- Two thin plastic shells of a floating drone hull meet edge to edge. This part backs the joint from inside, so that it is strong and watertight.
- Datum: hull centre on the seam plane. One piece covers the quarter between two arm sockets, which lie at 90° to each other.
- Shell inner faces at the seam: a flat wall 133.5 mm from the centre, midway between the sockets; a cut corner 150.5 mm out, square to each socket; 16.5 mm radii between them. Both shells lean inward by 3° away from the seam.
- Sockets: 35 mm inside diameter, running into the wall over a 10.5 mm radius. A separate liner fills each socket from 202 mm outward.
- Shells are ASA, 1.5 mm thick.
- Rain, sun and fresh water; 600 a year.

A 1.5 mm edge is too narrow to glue reliably, so the strip laps both shells: 6 mm on each side of the seam, 12 mm in all. It follows flat wall, corners and socket as one piece, because every break would be a possible leak.

I print it in ASA, the shells' own plastic, so one adhesive suits both and they expand together. Printing also gives the long curved shape without a tool.

The outer face stands 0.1 mm off the shells for glue, and the wall is 1.3 mm. It prints standing on its edge. The steepest lean is in the round socket, about 20° from upright, so it needs no support. The last millimetre of the inner face at each edge is upright. Each end stops at 201.9 mm, which leaves a 0.1 mm glue line to the liner.

CAD program (FreeCAD, mm):

```python
"""Seam strip. Follows both halves' walls, from the liner of an arm along x round to that of an arm along y."""

import math

import FreeCAD as App
import Part
from FreeCAD import Vector

WALL = 1.5
HULL_HALF, HULL_CORNER = 135, 152  # centre to the walls, and to the cut corners
HULL_DRAFT, HULL_UPRIGHT_EDGE = 3, 18
SOCKET_D, SOCKET_BLEND = 38, 9
LAP, LAP_T, LAP_GLUE = 6, 1.3, 0.1  # strips and liners lap the whole seam: width on each half, wall, glue line
LAP_LAND, LINER_FROM = 1, 202  # the strips' square edge, and where they meet the liners
BLOCK_FROM = 95


def hull_outline(z, wall):
    """The hull's outline at height z, round the wall between the arms along x and y."""
    edge = HULL_UPRIGHT_EDGE - wall - z * math.tan(math.radians(HULL_DRAFT))
    centre = HULL_CORNER - HULL_UPRIGHT_EDGE
    flat = (HULL_HALF - HULL_UPRIGHT_EDGE) * math.sqrt(2) - centre  # half the flat width of a cut corner
    corner = centre + edge
    up = Vector(0, 0, 1)
    first = Part.makeCircle(edge, Vector(centre, flat, z), up, 0, 45)
    second = Part.makeCircle(edge, Vector(flat, centre, z), up, 45, 90)
    side = Part.makeLine(first.Vertexes[-1].Point, second.Vertexes[0].Point)
    back = Part.makePolygon([
        second.Vertexes[-1].Point,
        Vector(-flat, corner, z),
        Vector(-flat, -flat, z),
        Vector(corner, -flat, z),
        first.Vertexes[0].Point,
    ])
    return Part.Wire([first, side, second] + back.Edges)


def hull_form(wall):
    """The hull near the seam with two of its sockets, the seam on z = 0; with a wall, the room inside."""
    below = 32
    hull = Part.makeLoft([hull_outline(-below, wall), hull_outline(below, wall)], True, True)
    barrel = SOCKET_D / 2 - wall
    sockets = [
        Part.makeCylinder(barrel, LINER_FROM - BLOCK_FROM, d * BLOCK_FROM, d)
        for d in (Vector(1, 0, 0), Vector(0, 1, 0))
    ]
    form = hull.fuse(sockets)
    # where the sockets leave the cut corners
    blend = [
        e for e in form.Edges
        if max(abs(e.BoundBox.ZMin), abs(e.BoundBox.ZMax)) < SOCKET_D / 2
        and max(e.CenterOfMass.x, e.CenterOfMass.y) < HULL_CORNER
    ]
    return form.makeFillet(SOCKET_BLEND + wall, blend)


reach = LINER_FROM - LAP_GLUE
quarter = Part.makeBox(reach, reach, LAP)
outside, inside = (hull_form(WALL + LAP_GLUE + t) for t in (0, LAP_T))
land = Part.Face(inside.slice(Vector(0, 0, 1), LAP - LAP_LAND)).extrude(Vector(0, 0, LAP_LAND))
part = outside.common(quarter).cut(inside).cut(land)

result = part.fuse(part.mirror(Vector(0, 0, 0), Vector(0, 0, 1))).removeSplitter()
Part.show(result)
```
